On a mains terminal, this piece presses the installer's bare core onto a flat brass bar. Cores go up to 6 mm², 2.8 across when solid, and come in from below on either side of an M5 screw. They must not squeeze out sideways as the screw is tightened.

Datum: the bar's face at the screw's axis. The bar is 11.2 wide. A spring washer 9.2 across lies between the screw's head and this piece. The pocket around it is plastic, 13.8 wide, and reaches 6.2 above the axis and 13.8 below. The piece should not turn with the screw.

The bar carries the current, up to 35.7 A; this piece only has to press. Indoors, 0 to 40 °C. Every unit has five poles, and we build 10,000 units a year.

Turned directly on a core, a screw's head would push it aside. A plate between them presses straight down, and lips along both sides hold the core in.

The bar takes the current, so plain DC01 steel will do, nickel plated against rust. At 50,000 a year it is stamped from strip.

The lips slope down at 40° and touch the bar when no core is in. Their edges are then 5.5 from the axis. With the screw's radius of 2.5 that leaves 3.0, room for a solid 2.8 core.

Such a core has its middle about 3.9 from the axis. The washer reaches 4.6, so it presses on the core right through the plate, and 0.8 of thickness is enough.

Over the lips the piece is 12.1 wide, and it is 10 long. Its diagonal is 15.7, more than the pocket's 13.8, so the walls stop it turning. The hole is 5.5, for M5.

The model, in OpenSCAD:

```openscad
// Terminal clamp.

$fn = 96;

POLE_SCREW_CLEAR = 5.5;  // clearance hole of an M5 screw
CLAMP_W = 9.4;  // between its lips
CLAMP_L = 10;
CLAMP_T = 0.8;
CLAMP_BEND_R = 0.5;
CLAMP_LIP = 1.4;  // turned down, they keep a 6 mm2 conductor under it
CLAMP_LIP_ANGLE = 40;
CLAMP_TIP = [CLAMP_W / 2 + CLAMP_LIP * cos(CLAMP_LIP_ANGLE), CLAMP_T / 2 * cos(CLAMP_LIP_ANGLE)];
CLAMP_LEVEL = CLAMP_TIP[1] + CLAMP_LIP * sin(CLAMP_LIP_ANGLE);

BEND_STEPS = 12;
eps = 0.01;

function reversed(points) = [for (i = [len(points) - 1 : -1 : 0]) points[i]];

// A symmetric run of points, from its right half.
function both_halves(half) = concat([for (p = reversed(half)) [-p[0], p[1]]], half);

// The right half of the strip's face that lies off above its middle: the bend, then the lip's end.
function clamp_side(off) =
    let (
        r = CLAMP_BEND_R + CLAMP_T / 2,
        centre = [CLAMP_W / 2 - r * tan(CLAMP_LIP_ANGLE / 2), CLAMP_LEVEL - r]
    )
    concat(
        [for (i = [0 : BEND_STEPS])
            let (a = CLAMP_LIP_ANGLE * i / BEND_STEPS)
            centre + (r + off) * [sin(a), cos(a)]],
        [CLAMP_TIP + off * [sin(CLAMP_LIP_ANGLE), cos(CLAMP_LIP_ANGLE)]]
    );

// The edge of the bent strip.
module strip_section() {
    polygon(concat(
        both_halves(clamp_side(CLAMP_T / 2)),
        reversed(both_halves(clamp_side(-CLAMP_T / 2)))
    ));
}

module clamp() {
    difference() {
        rotate([90, 0, 0])
            linear_extrude(CLAMP_L, center = true)
                strip_section();
        translate([0, 0, -eps])
            cylinder(h = CLAMP_LEVEL + CLAMP_T / 2 + 2 * eps, d = POLE_SCREW_CLEAR);
    }
}

clamp();
```
